- Keeps a 14.7 kg battery pack down on its socket in a drone. Each pack has one latch at either side.
- It stands on a frame beam. Datum: the middle line of the beam's top face, which is 31.75 mm wide. The beam has two 3.3 mm holes for 4.2 mm tapping screws, 7 mm inboard of the datum and 14 mm apart along the beam.
- The pack's side passes 19 mm inboard of the datum; its rails leave it 0.4 mm of play to either side. It has an upward ledge, 8 mm deep, 39.9 mm above the beam's top.
- The pack is lowered from above and must lock by itself. To free it, the user lifts by a handle with both hands and holds both latches back with the thumbs.
- Worst load: the aircraft tumbles before its parachute opens, and the pack hangs on its two latches, 72 N each.
- -20 to 40 °C, wet.
- 8,000 a year.

Self-locking and thumb release in one piece mean a springy tongue with a barb. Unfilled acetal bends further than a glass-filled grade before it cracks, and water hardly softens it. It is a black grade for outdoor use, as sunlight makes plain acetal brittle.

The tongue rises from a 4.5 mm foot, which two screws hold on the beam. It is 28 mm wide, 3 mm thick at the root and 2.6 at the top. The barb reaches 3.5 mm over the ledge with 0.8 mm of play, and its sloped top lets the pack push it aside. Over 36 mm of free length that is a strain of 3 × 3 × 3.5 / (2 × 36²) = 1.2%, which acetal stands for many changes. The tip flares out for the thumb, which holds it back with about 30 N.

The weak side is an upward pull, which acts inboard of the tongue and so bends it outward. Wet and at 40 °C, acetal has about 2,000 N/mm². With a lever of 4.2 mm and a section of 51 mm⁴, the barb backs off by 72 × 4.2 × 36² / (2 × 2,000 × 51) = 1.9 mm, or about 2.2 mm with the foot's give. That leaves 1.3 mm of bite, or 0.9 mm when the pack stands 0.4 mm toward the other latch, and needs a pull test, wet and at 40 °C.

Nylon would not do. Wet and at 40 °C, PA6 has only about 600 N/mm². Even a barb of 2.5 mm on a tongue flush with the pack, with a lever of 2.7 mm, then backs off by 72 × 2.7 × 36² / (2 × 600 × 51) = 4.1 mm, more than its whole reach, and only friction would hold the pack. In acetal a barb of 2.5 mm would still back off by about 2 mm and keep only 0.5 mm of bite, hence the 3.5 mm.

The tongue's inner face stands 18 mm from the datum, 1 mm clear of the pack's side, and the barb's tip 22.5 mm. On a tongue flush with the pack's side, a pack that is slightly wide or off centre would jam on the stiff root.

The model, in CadQuery:

```python
"""Battery latch. A springy acetal tongue on the side beam, with a barb for the pack's ledge."""

import cadquery as cq

CLEAR = {3: 3.4, 4: 4.5, 5: 5.5, 6: 6.6, 8: 9.0}

BEAM_H = 76.2
SIDE_BEAM = (129, 160)
BATTERY = (220, 176, 192)
BATTERY_LEDGE = 78
LATCH_SCREW_X = -7
LATCH_SCREWS = (-7, 7)
LATCH_BARB, LATCH_GAP = 3.5, 1  # the barb's reach over the pack's ledge, and the tongue's clearance from the pack's side

LATCH_FOOT, LATCH_W = 4.5, 28

face, ledge = BATTERY[0] / 2 - SIDE_BEAM[0] + LATCH_GAP, BATTERY_LEDGE - BEAM_H / 2 + 0.8

# Drafted both ways from its parting plane.
latch = (
    cq.Workplane("XZ")
    .polyline([
        (face + 3, 0),
        (14, 0),
        (14, LATCH_FOOT),
        (face + 5, LATCH_FOOT),
        (face + 3, LATCH_FOOT + 3),
        (face + 2.6, ledge + 3),
        (face + 5, ledge + 9),
        (face + 2.6, ledge + 10),
        (face - LATCH_GAP - LATCH_BARB, ledge + 1),
        (face - LATCH_GAP - LATCH_BARB, ledge),
        (face, ledge),
        (face, 3),
    ])
    .close()
    .extrude(LATCH_W / 2, taper=0.5)
    .mirror("XZ", union=True)
)

latch = (
    latch.copyWorkplane(cq.Workplane("XY", origin=(0, 0, LATCH_FOOT)))
    .pushPoints([(LATCH_SCREW_X, u) for u in LATCH_SCREWS])
    .hole(CLEAR[4], LATCH_FOOT + 1)
)

result = latch
```
